The cutter of a magnet drill throws hot chips and oil toward the operator. Design a guard that rides on the drill's slide, rests on the plate and stays there while the slide descends 70 mm. He must also be able to push it up by hand to change cutters, at least 35 mm with the slide down.

Two fixed studs with 8 mm sleeves carry it, on the centreline 56.5 mm ahead of the spindle axis. With the slide down they are 71 and 116 mm above the plate. Sprung nylon washers, 16 mm across, press on both faces round each sleeve. The cutter is up to 36 mm across and its holder 45. An oil tank limits the half-width to 56 mm, and the drill's body begins 58 mm behind the spindle axis. Its magnet, 80 mm wide and 38 mm high, begins 43 mm behind the axis. 1,500 a year.

To follow the plate, the guard needs a long upright slot. It is 8.4 mm wide and runs from 26 to 190 mm above the lower edge. The sleeves take up 53 mm of its 164, so the guard can move 111 mm: 70 down and 41 up, both by hand. The washers' grip carries it up with the slide, so he must push it back down to the plate before the next hole.

It is laser-cut DC01 sheet, 1.52 mm thick, bent and powder coated against oil and rust. Two 45 degree bends on each side wrap it round the cutter. It is 107 mm wide overall and reaches about 49 mm behind the spindle axis, inside the tank and clear of the body, and its sides pass the magnet with 12 mm to spare on each side.

The side panels are low, falling from 80 to 52 mm. Beside the slot, narrow bent strips run on up to about 210 mm and stiffen the 21.5 mm of sheet left on each side of it. Short upright slots pierce the corners and sides. A folded tab at the top, 32 mm wide, is for the fingers.

CAD program (CadQuery, mm):

```python
"""Chip guard. x runs across, y up and z toward the spindle."""

import cadquery as cq

SHEET, BEND_R = 1.52, 1.52
GUARD_SLOT = (26, 190)
GUARD_SLOT_W = 8.4
GUARD_HALF = 25.7
GUARD_NECK = 225
TAB_W = 32


def bent(panels):
    """Sheet folded along y. Each panel: (flat panel, its length, the bend's two ends, the bend's angle)."""
    sheet = cq.Workplane("XY")
    at = cq.Location((0, 0, 0))
    for panel, length, (y0, y1), angle in panels:
        sheet = sheet.union(panel.val().moved(at))
        if angle:
            rise = BEND_R + SHEET if angle > 0 else -BEND_R
            bend = (
                cq.Workplane("YZ", origin=(length, (y0 + y1) / 2, SHEET / 2))
                .rect(y1 - y0, SHEET)
                .revolve(abs(angle), (0, rise - SHEET / 2), (-angle, rise - SHEET / 2))
            )
            sheet = sheet.union(bend.val().moved(at))
            pivot = at * cq.Location((length, 0, rise))
            at = pivot * cq.Location((0, 0, 0), (0, 1, 0), -angle) * cq.Location((0, 0, -rise))
    return sheet


def pierced(corners, slots=()):
    """A flat panel through corners (x, y), with upright slots (x, y0, y1, width)."""
    blank = cq.Workplane("XY").polyline(corners).close()
    for x, y0, y1, width in slots:
        blank = blank.moveTo(x, (y0 + y1) / 2).slot2D(y1 - y0, width, 90)
    return blank.extrude(SHEET)


def guard_front():
    half = [(GUARD_HALF, 0), (GUARD_HALF, 218), (TAB_W / 2, GUARD_NECK - 1), (TAB_W / 2, GUARD_NECK)]
    return pierced(half + [(-x, y) for x, y in half[::-1]], slots=[(0, *GUARD_SLOT, GUARD_SLOT_W)])


def guard_wing():
    corner = (
        pierced([(0, 0), (35, 0), (35, 80), (14.5, 90), (14.5, 210), (0, 218)], slots=[(18.5, 14, 64, 8.5)])
        .edges(cq.selectors.NearestToPointSelector((14.5, 90, SHEET / 2)))
        .fillet(28)
        .edges(cq.selectors.NearestToPointSelector((14.5, 210, SHEET / 2)))
        .fillet(5)
    )
    side = (
        pierced([(0, 0), (78, 0), (78, 52), (0, 80)], slots=[(17, 14, 52, 8.5), (35.5, 14, 44.5, 8.5)])
        .edges("|Z and >X")
        .fillet(6)
    )
    return [(guard_front(), GUARD_HALF, (0, 218), 45), (corner, 35, (0, 80), 45), (side, 0, (0, 0), 0)]


def guard_tab():
    """The finger grip; it runs along x from the top of the front."""
    ends = (-TAB_W / 2, TAB_W / 2)
    centered = (False, True, False)
    root = cq.Workplane("XY").box(1, TAB_W, SHEET, centered=centered).translate((-1, 0, 0))
    riser = cq.Workplane("XY").box(8.5, TAB_W, SHEET, centered=centered)
    lip = cq.Workplane("XY").box(9, TAB_W, SHEET, centered=centered).edges("|Z and >X").fillet(2)
    return [(root, 0, ends, 45), (riser, 8.5, ends, -90), (lip, 0, ends, 0)]


tab = bent(guard_tab()).rotate((0, 0, 0), (0, 0, 1), 90).translate((0, GUARD_NECK, 0))
guard = bent(guard_wing()).mirror("YZ", union=True).union(tab)

result = guard
```
